The last plastic gear of a small robot's drive must turn a thin steel shaft without slipping. This piece joins the two, and also keeps the shaft from sliding out. Distances are along the shaft from the floor of the gear's pocket.

- Shaft: steel hexagon, 3 mm across flats, 3.46 mm over the corners, passing right through.
- Gear: its pocket is a hexagon 10.15 mm across flats and 3.6 mm deep, with sharp inner corners. The gear slides on last, over this piece.
- A bearing flange faces it at 4.7 mm.
- The learner sets its position on the shaft and fixes it there with a simple hand tool. Nothing may stand out into the pocket's wall.
- Torque: 0.092 N m running, 0.39 N m when a track jams.
- 6,000 a year.

Hexagon bar, 10 mm across flats, already has the shape that the gear's pocket wants, so the flats need no machining. Free-cutting brass drills and taps cleanly. Each piece is cut to 4.6 mm, which leaves 0.1 mm to the bearing flange.

A hexagonal hole would need broaching. A round 3.5 mm bore fits closely over the shaft's corners instead, and an M3 × 3 grub screw bears on one flat. In a jam the shaft tries to turn under the screw's end with a lever of half a flat, 0.87 mm: 390 / 0.87 = 450 N. About 2.7 mm of M3 thread in brass holds that.

The tapped hole is at mid-length and square to a flat. With the screw on the shaft, its outer end is 0.5 mm below the surface. Once the gear is on, the pocket's wall covers most of the hole, so the screw can't fall out. It could still back off by 0.5 mm, a full turn, and the shaft's corners pass under its end after 1.73 - 1.5 = 0.23 mm, about half a turn. The screw therefore needs a locking patch on its thread.

Only the corners are chamfered at the two faces, to 10.8 mm across, and the flats keep almost their full length for driving.

CAD program (build123d, mm):

```python
"""Gear hub."""

from build123d import *

HEX_RELIEF = 0.1
NUT_AF = 10
NUT_L = 4.6
NUT_BORE = 3.5
GRUB_D = 3
GRUB_Z = 2.3
NUT_FACE_D = 10.8


def rods(places, d, z0, z1, mode=Mode.ADD):
    """Plain pins or holes along z."""
    with Locations(*[(x, y, (z0 + z1) / 2) for x, y in places]):
        Cylinder(d / 2, abs(z1 - z0), mode=mode)


def outline(points, plane=Plane.XY):
    """A face through corners."""
    return plane * Face(Wire.make_polygon([(*p, 0) for p in points]))


def turned(points, mode=Mode.ADD):
    """A profile of (radius, z) revolved about z."""
    revolve(outline(points, Plane.XZ), Axis.Z, mode=mode)


def hexagon_bar(af, length, face_d=None):
    """Hexagon bar with its corners chamfered at both ends."""
    with BuildSketch() as section:
        RegularPolygon(af / 2, 6, major_radius=False)
    extrude(section.sketch, length)
    start = face_d / 2 if face_d else af / 2 - HEX_RELIEF
    turned([(0, 0), (start, 0), (start + 1, 1), (start + 1, length - 1), (start, length), (0, length)], Mode.INTERSECT)


with BuildPart() as hub:
    hexagon_bar(NUT_AF, NUT_L, NUT_FACE_D)
    rods([(0, 0)], NUT_BORE, 0, NUT_L, Mode.SUBTRACT)
    with Locations(Location((0, 0, GRUB_Z), (-90, 0, 0))):
        Cylinder(GRUB_D / 2, NUT_AF, align=(Align.CENTER, Align.CENTER, Align.MIN), mode=Mode.SUBTRACT)  # M3

result = hub.part
```
